A suction pool cleaner needs a foot that seals on the floor, bends through the curve into the wall, rides over edges and turns freely about the vertical axis of the body's neck. Heights are from the floor: the neck is 92 mm in diameter, thin slip rings, of 55 mm radius above and 65 mm below, leave the part's hub the space from 15.25 to 21.8 mm, the part has to pass over a 134 mm flange below the neck by hand, a leaf scoop hangs 16 mm up from 124 mm radius outwards, and a sole of 80 mm radius stands on the floor inside it, with grooves that pass 640 mm² of water coming from above this part. Total width may not exceed 480 mm; it works in chlorinated, sandy water and sun, and we need 20,000 a year.

Stretching a hub over a 134 mm flange and bending into a wall both ask for a soft rubber. Silicone stands sun and chlorine, but it wears and tears easily, and this rim rubs on sand: silicone misses that need. The disc is therefore of an equally soft, non-marking EPDM, which stands sun and chlorine too and wears better. Pressing suits a broad, thin sheet in this rubber.

The hub is 6.1 mm thick with a 93.6 mm bore, so it has 1.6 mm of play on the neck. Passing the flange stretches that bore by at most 134 / 93.6, or 43%.

From the hub a 3 mm sheet slopes down to the floor, staying under the scoop: its top is 13 mm up at 130 mm radius. The rim lies flat and then turns up into 36 separate teeth, 13 mm high at 420 mm diameter, which flex one by one over an edge.

Six 12 mm holes at 90 mm radius, just outside the sole, give 679 mm², so they do not choke its 640 mm². Six 8 mm holes at 145 mm, staggered between them, let in more water further out.

CAD program (CadQuery, mm):

```python
"""Disc, pressed in soft, non-marking EPDM. Smooth underneath, with its rim on the floor."""

import cadquery as cq

NECK_R = 46
DISC_R, DISC_T, DISC_HOLE_R = 210, 3, NECK_R + 0.8
HUB_R, HUB_Z = 69, (15.5, 21.6)
DISC_CROWN, DISC_RIM_R = (130, 13), 194  # a point on the dome; where it stands on the floor
DISC_VENTS, DISC_VENT_RINGS = 6, ((90, 6), (145, 4))  # staggered holes that let the water under the disc: radius of each ring and of its holes; the sole holds the inner ring off the floor
TEETH, TOOTH_Z, TOOTH_ROOT_R, TOOTH_GAP = 36, 13, 202, (15, 24)
SLIP_R = 55


def disc_line(rise):
    """The disc's section, rise above its underside: hub, dome, and the rim that turns up."""
    return [
        (HUB_R, HUB_Z[0] + 2.2 + rise),
        (DISC_CROWN[0], DISC_CROWN[1] - DISC_T + rise),
        (DISC_RIM_R - 10, rise),
        (DISC_RIM_R + 2 - rise / 3, rise),
        (TOOTH_ROOT_R + 1 - rise * 0.7, 4.5 + rise * 0.8),
        (DISC_R - rise, TOOTH_Z - 1.8 + rise * 0.6),
    ]


under, over = disc_line(0), disc_line(DISC_T)
disc = (
    cq.Workplane("XZ")
    .moveTo(*under[0])
    .threePointArc(under[1], under[2])
    .polyline(under[3:], includeCurrent=True)
    .lineTo(*over[5])
    .polyline([over[4], over[3], over[2]], includeCurrent=True)
    .threePointArc(over[1], over[0])
    .lineTo(SLIP_R + 2, HUB_Z[1])
    .lineTo(DISC_HOLE_R, HUB_Z[1])
    .lineTo(DISC_HOLE_R, HUB_Z[0])
    .lineTo(HUB_R - 4, HUB_Z[0])
    .close()
    .revolve(360, (0, 0, 0), (0, 1, 0))
)

root, tip = TOOTH_GAP
gap = (
    cq.Workplane("XY", origin=(0, 0, -1))
    .polyline([
        (TOOTH_ROOT_R, -root / 2),
        (DISC_R + 2, -tip / 2 - 1),
        (DISC_R + 2, tip / 2 + 1),
        (TOOTH_ROOT_R, root / 2),
    ])
    .close()
    .extrude(TOOTH_Z + 2)
    .edges("|Z")
    .edges("<X")
    .fillet(2)
)
for i in range(TEETH):
    disc = disc.cut(gap.rotate((0, 0, 0), (0, 0, 1), (i + 0.5) * 360 / TEETH))

for row, (radius, hole) in enumerate(DISC_VENT_RINGS):
    vents = (
        cq.Workplane("XY")
        .polarArray(radius, row * 180 / DISC_VENTS, 360, DISC_VENTS)
        .circle(hole)
        .extrude(HUB_Z[1])
    )
    disc = disc.cut(vents)

result = disc
```
